A drilling spindle is clamped by its round body, the part wanted here; 1,500 a year. z runs rearwards from its front face, angles from the air duct.
- Saddle: grips 61.902 to 61.912 mm and must not mark it; nothing proud before z 125.
- Thrust plate: 55.8 mm flange seats at z 1.5; M2.5 screws, radius 24.5, 60/180/300°.
- Front bearing and cooling jacket: 43.99 mm, coaxial; their 44.6 mm O-rings slide in past every opening.
- Jacket stops at z 108.5: M3 screws from behind, radius 18, 0/120/240°. Leads pass at radius 15.8, 60/300°, a sensor within radius 14.9. Earth: M3, radius 18, 90°.
- Manifold at z 141.7: 43.96 mm spigot; M4 screws, radius 27, 76/120/240/284°.
- Ducts, manifold to bore, radius 26.5: water in −27°, z 25.6/48.6; air 0°, z 15.4/100.3; water out 27°, z 25.6/90.1.
- Air 0.6 MPa, inhibited water 0.2 MPa.

The saddle settles the material. It would mark aluminium, and this surface must stay within 0.010 mm, so the barrel is 304L stainless, which also stands the water and can be brazed. It is turned, drilled, brazed and then ground.

Front bearing and jacket share one straight 44 mm bore, which lines them up. A 5 mm web ends it and takes the jacket's screws; its 30 mm opening lets the sensor in from behind.

Three 4 mm drillings run lengthwise in the wall, with 2.5 mm of metal towards the plain bore and about as much outside. That outer skin is too thin for a plug. So each 3.8 mm cross hole is drilled from the opposite side, where the wall is nearly 9 mm thick and holds a 7 mm brazed plug on a shoulder.

At the cross holes the bore is undercut to 44.8 mm with sloping sides. The 44.6 mm O-rings therefore pass without touching the holes' edges.

CAD program (FreeCAD, mm):

```python
"""Barrel."""

import FreeCAD as App
import Part
from FreeCAD import Vector

EDGE, LEAD_IN = 0.3, 0.8  # chamfers: on edges, and where a seal enters
PITCH = {2: 0.4, 2.5: 0.45, 3: 0.5, 4: 0.7, 5: 0.8, 9.73: 0.907, 12: 1.5}
TAP_DRILL = {2: 1.6, 2.5: 2.05, 3: 2.5, 4: 3.3, 5: 4.2, 9.73: 8.8, 12: 10.5}
CLEARANCE = {2: 2.4, 2.5: 2.9, 3: 3.4, 4: 4.5}
SEAL_W = 2
SEAL_LAND = 1
SPIGOT_L = SEAL_W + 2 * SEAL_LAND
BARREL_D, BARREL_L, BARREL_CHAMFER = 61.91, 141.7, 2  # ground to 61.902 to 61.912 for the machine's saddle
BORE, RECESS = 44, 1.5  # one bore for bearings, jacket and spigots
WEB_Z, WEB_T, WEB_BORE = 108.5, 5, 30
DUCT_D, DUCT_R, CROSS_D = 4, 26.5, 3.8  # air and water drillings in the wall
UNDERCUT_D, UNDERCUT_W, UNDERCUT_RAMP = 44.8, 6.2, 1.1  # O-rings pass the cross holes clear of their edges
PLUG_D, PLUG_L, PLUG_SUNK = 5, 7, 0.1
EARTH_ANGLE = 90
PLATE_D = 56
PLATE_SCREW_R = 24.5
SLEEVE_L = 22
SLEEVE_FLOAT = 0.1
SEAT_HALF = SLEEVE_L / 2 + SLEEVE_FLOAT
THRUST_Z = 9
SPACER_T = 2.5
FRONT_Z = THRUST_Z + SPACER_T
FRONT_LIP = 3
FRONT_SEAT = FRONT_LIP + SEAT_HALF
JACKET_Z = 39.5
JACKET_DEPTH = 38.5
REAR_LIP = 1
REAR_SEAT = JACKET_DEPTH + REAR_LIP + SEAT_HALF
WATER_AT = 6
MOTOR_SCREW_R = 18
LEAD_NOTCH = 6
LEAD_R = 15.8
LEAD_ANGLES = (60, 300)
SLEEVE_ZS = (FRONT_Z + FRONT_SEAT, JACKET_Z + REAR_SEAT)
MANIFOLD_SCREW_R = 27
MANIFOLD_SCREW_ANGLES = (76, 120, 240, 284)
G18 = 9.73
GLAND_THREAD = 12
PORT_STEP = 27
PORTS = {  # angle, place along the axis, thread, spot face
    "exhaust": (-2 * PORT_STEP, 158, G18, 16),
    "water in": (-PORT_STEP, 161, G18, 19),
    "air": (0, 164.5, G18, 16),
    "water out": (PORT_STEP, 161, G18, 19),
    "cable": (2 * PORT_STEP, 158, GLAND_THREAD, 19),
}
DUCTS = {  # where each drilling opens into the barrel's bore
    "water in": [SLEEVE_ZS[0], JACKET_Z + WATER_AT + UNDERCUT_W / 2],
    "air": [SLEEVE_ZS[0] - UNDERCUT_W - SPIGOT_L, SLEEVE_ZS[1] + UNDERCUT_W + SPIGOT_L],
    "water out": SLEEVE_ZS,
}
UNDERCUT_ZS = sorted({z for openings in DUCTS.values() for z in openings})


def axial(z, r=0, angle=0):
    """A place whose z runs with the spindle's axis."""
    turn = App.Rotation(Vector(0, 0, 1), angle)
    return App.Placement(turn.multVec(Vector(r, 0, z)), turn)


def radial(z, r=0, angle=0):
    """A place whose z points away from the axis, and whose x points to the rear."""
    tilt = App.Rotation(Vector(0, 1, 0), 90) * App.Rotation(Vector(0, 0, 1), 180)
    return axial(z, r, angle) * App.Placement(Vector(0, 0, 0), tilt)


def circle(r, angles):
    return [axial(0, r, a) for a in angles]


PLATE_SCREWS = circle(PLATE_SCREW_R, range(60, 360, 120))
MOTOR_SCREWS = circle(MOTOR_SCREW_R, range(0, 360, 120))
EARTH_SCREW = circle(MOTOR_SCREW_R, [EARTH_ANGLE])
MANIFOLD_SCREWS = circle(MANIFOLD_SCREW_R, MANIFOLD_SCREW_ANGLES)
LEAD_HOLES = circle(LEAD_R, LEAD_ANGLES)


def bore(place, d, z0, z1):
    cylinder = Part.makeCylinder(d / 2, abs(z1 - z0), Vector(0, 0, min(z0, z1)))
    return cylinder.transformed(place.toMatrix())


def turned(corners):
    """A ring whose section has these corners (diameter, z)."""
    points = [Vector(d / 2, 0, z) for d, z in corners]
    section = Part.Face(Part.makePolygon(points + points[:1]))
    return section.revolve(Vector(0, 0, 0), Vector(0, 0, 1), 360)


def tapped(place, d, z, depth):
    """A blind thread from z (downward if depth is negative), drilled three pitches deeper."""
    return [
        bore(place, d, z, z + depth),
        bore(place, TAP_DRILL[d], z, z + depth + 3 * PITCH[d] * depth / abs(depth)),
    ]


PLATE_TAP = 7
MANIFOLD_TAP = 8.5

# outside, from the front to the rear, then back through the bore
corners = [
    (PLATE_D, 0),
    (BARREL_D - 2 * BARREL_CHAMFER, 0),
    (BARREL_D, BARREL_CHAMFER),
    (BARREL_D, BARREL_L - EDGE),
    (BARREL_D - 2 * EDGE, BARREL_L),
    (BORE + 2 * LEAD_IN, BARREL_L),
    (BORE, BARREL_L - LEAD_IN),
    (BORE, WEB_Z + WEB_T),
    (WEB_BORE, WEB_Z + WEB_T),
    (WEB_BORE, WEB_Z),
    (BORE, WEB_Z),
]
for z in reversed(UNDERCUT_ZS):
    z0, z1 = z - UNDERCUT_W / 2, z + UNDERCUT_W / 2
    corners += [(BORE, z1), (UNDERCUT_D, z1 - UNDERCUT_RAMP), (UNDERCUT_D, z0 + UNDERCUT_RAMP), (BORE, z0)]
corners += [(BORE, RECESS + LEAD_IN), (BORE + 2 * LEAD_IN, RECESS), (PLATE_D, RECESS)]
barrel = turned(corners)

holes = []
for name, openings in DUCTS.items():
    angle = PORTS[name][0]
    holes.append(bore(axial(0, DUCT_R, angle), DUCT_D, openings[0] - DUCT_D, BARREL_L))
    for z in openings:  # drilled through the far wall, which is thick enough for a plug
        place = radial(z, 0, angle)
        holes.append(bore(place, CROSS_D, -BARREL_D, DUCT_R))
        holes.append(bore(place, PLUG_D, -BARREL_D, PLUG_SUNK + PLUG_L - BARREL_D / 2))
for place in LEAD_HOLES:
    holes.append(bore(place, LEAD_NOTCH, WEB_Z, WEB_Z + WEB_T))
for place in PLATE_SCREWS:
    holes += tapped(place, 2.5, RECESS, PLATE_TAP)
for place in MOTOR_SCREWS:
    holes.append(bore(place, CLEARANCE[3], WEB_Z, WEB_Z + WEB_T))
for place in EARTH_SCREW:
    holes.append(bore(place, 3, WEB_Z, WEB_Z + WEB_T))
for place in MANIFOLD_SCREWS:
    holes += tapped(place, 4, BARREL_L, -MANIFOLD_TAP)

for hole in holes:
    barrel = barrel.cut(hole)

result = barrel.removeSplitter()
Part.show(result)
```
